Two upright side pieces join the floor plate of a small wheeled table to its front castor and its lifting column. We need 600 a year. Measure x forward from the drive axle and z up from the floor.

- Floor plate: top at z = 47.5, 9.5 thick, front end at x = 266, with slots 24.4 long at x = 180 and 240.
- Castor plate: underside at z = 74, 9.5 thick, with an ear 24 long centred at x = 364.
- Column socket, between the two pieces, leaning aft by 4 degrees: 5 mm dowels at (320.1, 124.8) and (318.3, 150.8), and M6 threads at (333.0, 126.8), (331.5, 148.7), (307.1, 124.9) and (305.6, 146.9). It is lowered in from above.
- A cord reel with M4 threads at (198.9, 106.6) and (218.7, 104.2), and a cable clip with an M4 screw at (215, 82).
- The cover's underside is at z = 160.
- The column brings 45 N m fore and aft, shared by both pieces.

Everything meets this piece in one plane, so it is a flat plate: 3.04 mm S235, laser-cut, welded and powder-coated. No bends means one drawing serves left and right.

Two tabs, 24 long and 6 deep, drop into the floor plate's slots and set its place for welding. A notch of 24.4 mm takes the castor plate's ear.

The dowels set the column's lean. A slot 5.1 wide, tilted by 4 degrees and open at the top, lets the socket drop in until the lower dowel rests on the slot's round end; a widened mouth guides it. The slot must be masked for the powder coat: about 0.08 mm on each wall would narrow it to 4.94, and the 5 mm dowels wouldn't enter. Half of 45 N m over 26 mm between dowels is 865 N. On 5 x 3.04 mm that presses with 57 MPa, far below the steel's yield of 235. The four M6 holes are 6.6 mm, so the screws clamp and the dowels locate.

The outline rises from the floor plate to 158 mm at the socket, under the cover, with 5 mm corner radii.

The model, in FreeCAD:

```python
"""Spine web, lying flat: x runs forward from the drive axle, y is the height above the floor, and z the plate's thickness."""

import FreeCAD as App
import Part
from FreeCAD import Vector

CLEAR = {3: 3.4, 4: 4.5, 5: 5.5, 6: 6.6, 8: 9}
SHELL = 3
KEEL_Z = 30
TUB_SPACER = 5
CASTOR_H = 74
PLATE_T, WEB_T = 9.53, 3.04
PLATE_Z = KEEL_Z + SHELL + TUB_SPACER
PLATE_TOP = PLATE_Z + PLATE_T
WEB_TABS, TAB_L, TAB_H, TAB_PLAY = (180, 240), 24, 6, 0.2
CASTOR_EAR_X = 364
CLIP_AT = (215, 82)
LEAN, COLUMN_X = 4, 384
COLUMN = App.Placement(Vector(COLUMN_X, 0, 0), App.Rotation(Vector(0, 1, 0), -LEAN))
CORD = (13, 0.3)
CORD_X = -18.2
CORD_RISE = 11
SHOE_R = 12
SHOE_Z = 125.5
SHOE_X = CORD_X - CORD[1] / 2 - SHOE_R
REEL_DRUM = 44
REEL_AWAY = 133
REEL_SCREW_X = 10
SOCKET_TOP = 160
SOCKET_BOLTS = [(x, z) for x in (-42, -68) for z in (130, 152)]
SOCKET_DOWEL = (5, 12)
SOCKET_DOWEL_X = -55
SOCKET_DOWEL_Z = (129, 155)
DOWEL_SLIP = 0.1


def on_web(point):
    return Vector(point.x, point.z, 0)


WEB_BOLTS = [on_web(COLUMN.multVec(Vector(x, 0, z))) for x, z in SOCKET_BOLTS]


def round_shoe(turn):
    """A place on the cord's way round its guide at the column's foot, with x along the cord toward the table's top."""
    shoe = App.Placement(Vector(SHOE_X, 0, SHOE_Z), App.Rotation(Vector(0, 1, 0), turn))
    return COLUMN * shoe * App.Placement(Vector(0, 0, SHOE_X - CORD_X), App.Rotation())


CORD_RUN = round_shoe(CORD_RISE)  # where it comes from the reel
REEL_AT = CORD_RUN * App.Placement(Vector(-REEL_AWAY, 0, -REEL_DRUM / 2), App.Rotation())
REEL_SCREWS = [on_web(REEL_AT.multVec(Vector(side * REEL_SCREW_X, 0, 0))) for side in (1, -1)]


def plate(edges):
    return Part.Face(Part.Wire(edges)).extrude(Vector(0, 0, WEB_T))


def make_web():
    """Seen from the side: it rises from the chassis plate to the castor and the column's socket."""
    slot, deep = SOCKET_DOWEL[0] + DOWEL_SLIP, SOCKET_TOP - SOCKET_DOWEL_Z[0]
    outline = [(162, PLATE_TOP), (282, PLATE_TOP), (320, CASTOR_H), (384, CASTOR_H), (384, 112), (342, 158), (295, 154), (192, 118), (162, 62)]
    points = [Vector(x, y, 0) for x, y in outline]
    body = plate(Part.makePolygon(points + points[:1]).Edges)
    corners = [e for e in body.Edges if abs(e.CenterOfMass.z - WEB_T / 2) < 0.01 and e.CenterOfMass.y > PLATE_TOP + 1]
    body = body.makeFillet(5, corners)

    tabs = [Part.makeBox(TAB_L, TAB_H, WEB_T, Vector(x - TAB_L / 2, PLATE_TOP - TAB_H, 0)) for x in WEB_TABS]
    body = body.multiFuse(tabs).removeSplitter()

    ear_l = TAB_L + 2 * TAB_PLAY
    cuts = [Part.makeBox(ear_l, 2 * PLATE_T, WEB_T, Vector(CASTOR_EAR_X - ear_l / 2, CASTOR_H - PLATE_T, 0))]

    # dowel slot, open at the top
    r = slot / 2
    low, high = DOWEL_SLIP / 2 - deep, 2 * slot
    a, b = Vector(-r, low, 0), Vector(r, low, 0)
    c, d = Vector(r, high, 0), Vector(-r, high, 0)
    dowel_slot = plate([
        Part.Arc(a, Vector(0, low - r, 0), b).toShape(),
        Part.LineSegment(b, c).toShape(),
        Part.LineSegment(c, d).toShape(),
        Part.LineSegment(d, a).toShape(),
    ])
    w = slot / 2 + 2
    lead_in = plate(Part.makePolygon([Vector(w, 0, 0), Vector(0, w, 0), Vector(-w, 0, 0), Vector(0, -w, 0), Vector(w, 0, 0)]).Edges)
    socket_top = on_web(COLUMN.multVec(Vector(SOCKET_DOWEL_X, 0, SOCKET_TOP)))
    at_socket = App.Placement(socket_top, App.Rotation(Vector(0, 0, 1), LEAN))
    cuts += [s.transformed(at_socket.toMatrix()) for s in (dowel_slot, lead_in)]

    cuts += [Part.makeCylinder(CLEAR[6] / 2, WEB_T, p) for p in WEB_BOLTS]
    cuts += [Part.makeCylinder(CLEAR[4] / 2, WEB_T, p) for p in [Vector(*CLIP_AT, 0)] + REEL_SCREWS]
    for tool in cuts:
        body = body.cut(tool)
    return body.removeSplitter()


result = make_web()
Part.show(result)
```
